A fuse and two solder tags sit on the front of a toy's deck and need covering. The cover goes on by hand and comes off for repair from below.

Deck top is z 0, x forward from the toy's middle.

- Fuse: 7.4 mm disc centred at (32.6, 0), z 1.1 to 4.1. It may reach 110 °C when tripped.
- Tags: x 27 to 27.4, from y ±6.8 outward, up to z 4.9, in the 20.2 mm gap between two battery trays.
- Tray end walls: front faces at x 28.9, beyond y ±10.1. Under them the deck has windows from x 28.3 to 30.9, 5.2 mm wide, centred on y ±13.2.
- Sockets: 2.5 mm holes at (33.3, ±10.5), in 4.6 mm bosses 1.2 high, open through the 1.2 mm deck.
- Keep clear of 8 mm posts at (39, ±23) and 6.5 mm bosses at (44.2, ±14.4).
- Flywheel: 81 mm across, centred on the toy's middle, with its top at z -2.7, 1.5 mm under the deck. It is pressed on the motor's shaft and covers the windows from below.

100,000 a year.

The cover is an ABS shell, 6.4 mm high with 1.2 mm walls. Its ceiling at z 5.2 leaves 1.1 mm of air over the fuse, so the hot disc never touches plastic, and 0.3 mm over the tags. A narrower step, 19.7 mm wide, reaches back between the trays to x 25.2 to cover the tags.

Two 2.4 mm pegs locate it in the sockets. Holding is left to two hooks on the back wall, which catch 0.4 mm under the tray walls through the deck's windows. Slits beside them free that part of the wall to spring over its 5 mm height. Pushing the hooks forward from below releases the cover. The flywheel hides them, so for a repair it must first be drawn off the motor's shaft.

It is injection moulded, parted at the rim. The hooks' crests lie in the parting, so they need no slides, and the gate is on the step's wall, hidden between the trays.

The part in CadQuery (millimetres):

```python
"""Front cover."""

from math import radians, tan
import cadquery as cq

WALL = 1.2
DRAFT = 1
LEAD_IN = 0.3
TRAY_X = 28.9
COVER_BACK, COVER_NOSE, COVER_SHOULDER, COVER_HALF, COVER_ROUND = TRAY_X + 0.2, 38.4, 35.2, 18.4, 3
FRONT_STEP_X = 25.2
STEP_HALF = 9.85
FRONT_COVER_H = 6.4
COVER_EDGE = 1.7
STUD_X = 33.3
STUD_Y = 10.5
STUD_D = 2.4
STUD_BOSS_H = 1.2
HOOK_Y, HOOK_W, HOOK_L, HOOK_SLIT, HOOK_BARB = 13.2, 4.6, 5.2, 1.5, 0.6
SLOPE = tan(radians(DRAFT))


def block(places, length, width, height, draft=DRAFT):
    """Rectangular ribs or pockets along z, of that size at the bottom and drafted toward the top."""
    return cq.Workplane("XY").pushPoints(places).rect(length, width).extrude(height, taper=draft)


def cover_plan(z, inset):
    back, shoulder, half = COVER_BACK + inset, COVER_SHOULDER - inset, COVER_HALF - inset
    return (
        cq.Sketch()
        .arc((shoulder, -half), (COVER_NOSE - inset, 0), (shoulder, half))
        .segment((back, half))
        .segment((back, -half))
        .close()
        .assemble()
        .vertices(">X")
        .fillet(COVER_ROUND - inset)
        .reset()
        .moved(cq.Location((0, 0, z)))
    )


def cover_body(height, inset, edge):
    """A drafted cover shape, rounded along its top except at the back."""
    return (
        cq.Workplane("XY")
        .placeSketch(*[cover_plan(z, inset + z * SLOPE) for z in (0, height)])
        .loft()
        .faces(">Z")
        .edges("not <X")
        .fillet(edge)
    )


height = FRONT_COVER_H
step_x = FRONT_STEP_X

shell = cover_body(height, 0, COVER_EDGE)
shell = shell.union(block([((step_x + COVER_BACK + 2) / 2, 0)], COVER_BACK + 2 - step_x, 2 * STEP_HALF, height))
room = cover_body(height - WALL, WALL, COVER_EDGE - WALL)
shell = shell.cut(room)

# The passage under the cover's step, open to both trays
contact_way = block(
    [((step_x + COVER_BACK + WALL + 2) / 2, 0)],
    COVER_BACK + 2 - step_x - WALL,
    2 * STEP_HALF + 1.4,
    height - WALL,
    draft=3,
)
shell = shell.cut(contact_way)

# Two pegs locate it, and a hook on each half of the back wall holds it until it is pushed forward from below
studs = [(STUD_X, STUD_Y), (STUD_X, -STUD_Y)]
root, tip = STUD_BOSS_H + 0.3, 0.2 - WALL
bosses = (
    cq.Workplane("XY", origin=(0, 0, root))
    .pushPoints(studs)
    .circle((STUD_D + 0.5) / 2)
    .extrude(height - WALL - root, taper=-DRAFT)
)
pegs = (
    cq.Workplane("XY", origin=(0, 0, tip))
    .pushPoints(studs)
    .circle(STUD_D / 2)
    .extrude(root - tip)
    .faces("<Z")
    .edges()
    .chamfer(LEAD_IN)
)
shell = shell.union(bosses).union(pegs)

# Slits that free the two halves of the cover's back wall to spring
hook_slits = block(
    [(COVER_BACK + WALL / 2, side * (HOOK_Y + (HOOK_W + HOOK_SLIT) / 2 + 0.1)) for side in (1, -1)],
    2 * WALL,
    HOOK_SLIT,
    HOOK_L - 0.05,
    draft=3,
)
shell = shell.cut(hook_slits)

hook = (
    cq.Workplane("XZ", origin=(COVER_BACK, 0, 0))
    .polyline([(WALL, 0), (-HOOK_BARB, 0), (-HOOK_BARB, -0.1), (0, 0.1 - WALL), (WALL - 0.05, 0.1 - WALL)])
    .close()
    .extrude(HOOK_W / 2, both=True)
)
for y in (HOOK_Y, -HOOK_Y):
    shell = shell.union(hook.translate((0, y, 0)))

result = shell
```
